This lower deck of a washing drone joins arms, legs, canopy and electronics in spray; 100 a year. From its centre, nose toward −y, arms every 60° from +x, it meets tube clamps at radii 100 and 158 mm (M4 bolts 19 mm either side, 3 mm dowels 12.5 mm anticlockwise, a 3 mm tube key at 100 mm), fairings 48 mm wide inside, hollow legs, two of them wired, at (±128.6, ±80) (M4 screws 17 mm fore and aft, a post 18 mm inward), the canopy's foot 176 mm out at the arms and 168 mm between (M3 screws at 163.5 mm), M3 board posts at (±30, ±17) and (±20, ±118), a central 42 mm grommet, 12 mm buttons at (±16, 148), M3 camera screws at (±13, −151) and 12 mm lead grommets at (0, −147) and (30, −146). A second deck 40 mm above shares 98 N m from each arm. Hands lift the craft by this deck's rim.

The deck has to be flat, full of accurately placed holes, and strong in its own plane. With the second deck it forms a couple: 98 N m over 42 mm between their middles is 2.3 kN of pull per arm. Across the outer clamp bolts at least 50 mm of width remains between holes, so a 2 mm sheet sees about 23 MPa. That suits laser-cut 6061, anodised against the spray.

The outline has twelve sides and follows the canopy's foot. Six ears, 44 mm wide, run out to 208 mm and back up the fairings from inside. Left square from the laser, the rim's two edges could cut the hands that lift the craft, so both are broken by 0.3 mm all round before the plate is anodised.

Holes for the clamp dowels are reamed to 2.98 mm, so that the dowels press in and place the clamps. The tube keys pass freely through 3.1 mm. Board posts and canopy nuts are clinched into 4.2 mm holes, because 2 mm of aluminium holds too little M3 thread. The canopy nuts sit 4.5 mm from the plate's edge, 0.3 mm less than is usual for M3, so a fixture backs the edge in the press; without it the edge may bulge. Each leg's axis has a 10 mm hole for a lead.

The model, in CadQuery:

```python
"""Bottom plate."""

from math import cos, radians, sin
import cadquery as cq

ARMS = 6
ARM_STEP = 360 / ARMS
ARM_Z = 755  # floor to the arms' axes
PLATE_T = 2
RIM_BREAK = 0.3  # both edges of the rim are broken, where hands lift the craft
CLEAR = {2.5: 2.9, 3: 3.4, 4: 4.5, 5: 5.5}  # ISO 273 medium clearance holes
DOWEL_PRESS = 0.02  # a reamed hole under its m6 dowel
ARM_FACE, MID_FACE = 176, 168  # the twelve sides, from the centre
FRAME_GAP = 40  # between the plates
DECK_Z = ARM_Z - FRAME_GAP / 2  # upper face of the bottom plate
BELLY_Z = DECK_Z - PLATE_T
EAR_W, EAR_R = 44, 208  # the plates' ears inside the cuffs
CLAMP_R = (100, 158)  # paired root clamps
CLAMP_BOLT_Y = 19
DOWEL_D = 3
KEY_HOLE = 3.1
CLAMP_DOWEL_Y = 12.5
CLINCH = {3: (4.2, 6.3, 1.5), 4: (5.4, 7.9, 2)}  # self-clinching nuts: hole, outside, height
GROMMET_HOLE = 42
BUTTONS, BUTTON_D = [(-16, 148), (16, 148)], 12  # the arming and the stop button under the tail
NOSE_LEAD_AT, SERVO_LEAD_AT = (0, -147), (30, -146)  # ways for the camera's and the servo's lead
LEAD_HOLE = 12
BOARD_POSTS = [(x, y) for x in (-30, 30) for y in (-17, 17)]
FEED_Y = 0
SMALL_BOARD_Y = 118
SMALL_POST_X = 20
SMALL_POSTS = [(x, y) for y in (SMALL_BOARD_Y, -SMALL_BOARD_Y) for x in (-SMALL_POST_X, SMALL_POST_X)]
CANOPY_SCREW_R = 163.5
LEG_Y = 80
LEG_SPLAY = 19
SKID_X = 375
SKID_SLEEVE_D = 35
SKID_Z = SKID_SLEEVE_D / 2
LEG_TOP = (BELLY_Z - SKID_Z) / cos(radians(LEG_SPLAY))  # where the leg's axis meets the bottom plate
LEG_TOP_X = SKID_X - LEG_TOP * sin(radians(LEG_SPLAY))
LEG_SCREWS, LEG_POST = [(0, -17), (0, 17)], (-18, 0)  # on the plate, x outward
LEG_LEAD_BORE = 10
BRACKET_SCREWS = [(-13, -151), (13, -151)]


def polar(r, angle, across=0):
    """The point at radius r and that angle, moved across the radius."""
    a = radians(angle)
    return (r * cos(a) - across * sin(a), r * sin(a) + across * cos(a))


def twelve_sides(arm_face, mid_face):
    """Corners of a plan with one side square to each arm and one between."""
    half = (mid_face - arm_face * cos(radians(ARM_STEP / 2))) / sin(radians(ARM_STEP / 2))
    return [polar(arm_face, ARM_STEP * k, side * half) for k in range(ARMS) for side in (-1, 1)]


def per_arm(r, across=0, turn=0):
    return [polar(r, ARM_STEP * k + turn, across) for k in range(ARMS)]


def holes_at(places, d):
    return cq.Workplane("XY").pushPoints(places).circle(d / 2).extrude(PLATE_T)


ROOT_BOLTS = [p for r in CLAMP_R for side in (-1, 1) for p in per_arm(r, side * CLAMP_BOLT_Y)]
CANOPY_SCREWS = per_arm(CANOPY_SCREW_R, turn=ARM_STEP / 2)
LEGS = [(1, -1), (1, 1), (-1, 1), (-1, -1)]  # the side and the end that each leg stands at
LEG_AXES = [(sx * LEG_TOP_X, sy * LEG_Y) for sx, sy in LEGS]
LEG_PLATE_SCREWS = [(sx * (LEG_TOP_X + x), sy * LEG_Y + y) for sx, sy in LEGS for x, y in LEG_SCREWS]
LEG_POSTS = [(sx * (LEG_TOP_X + LEG_POST[0]), sy * LEG_Y) for sx, sy in LEGS]
LOWER_DOWELS = [p for r in CLAMP_R for p in per_arm(r, CLAMP_DOWEL_Y)]
ROOT_KEYS = per_arm(CLAMP_R[0])

# each bar across the plate makes two opposite ears
ears = (
    cq.Workplane("XY")
    .box(2 * EAR_R, EAR_W, PLATE_T, centered=(True, True, False))
    .edges("|Z")
    .fillet(4)
)

plate = cq.Workplane("XY").polyline(twelve_sides(ARM_FACE, MID_FACE)).close().extrude(PLATE_T)
for k in range(ARMS // 2):
    plate = plate.union(ears.rotate((0, 0, 0), (0, 0, 1), ARM_STEP * k))
plate = plate.faces("|Z").edges().chamfer(RIM_BREAK)

plate = (
    plate.cut(holes_at(ROOT_BOLTS + LEG_POSTS, CLEAR[4]))
    .cut(holes_at(CANOPY_SCREWS + BOARD_POSTS + SMALL_POSTS, CLINCH[3][0]))
    .cut(holes_at(LOWER_DOWELS, DOWEL_D - DOWEL_PRESS))
    .cut(holes_at(ROOT_KEYS, KEY_HOLE))
    .cut(holes_at(BRACKET_SCREWS, CLEAR[3]))
    .cut(holes_at(LEG_PLATE_SCREWS, CLEAR[4]))
    .cut(holes_at(LEG_AXES, LEG_LEAD_BORE))
    .cut(holes_at([(0, FEED_Y)], GROMMET_HOLE))
    .cut(holes_at(BUTTONS, BUTTON_D + 0.2))
    .cut(holes_at([NOSE_LEAD_AT, SERVO_LEAD_AT], LEAD_HOLE))
)

result = plate
```
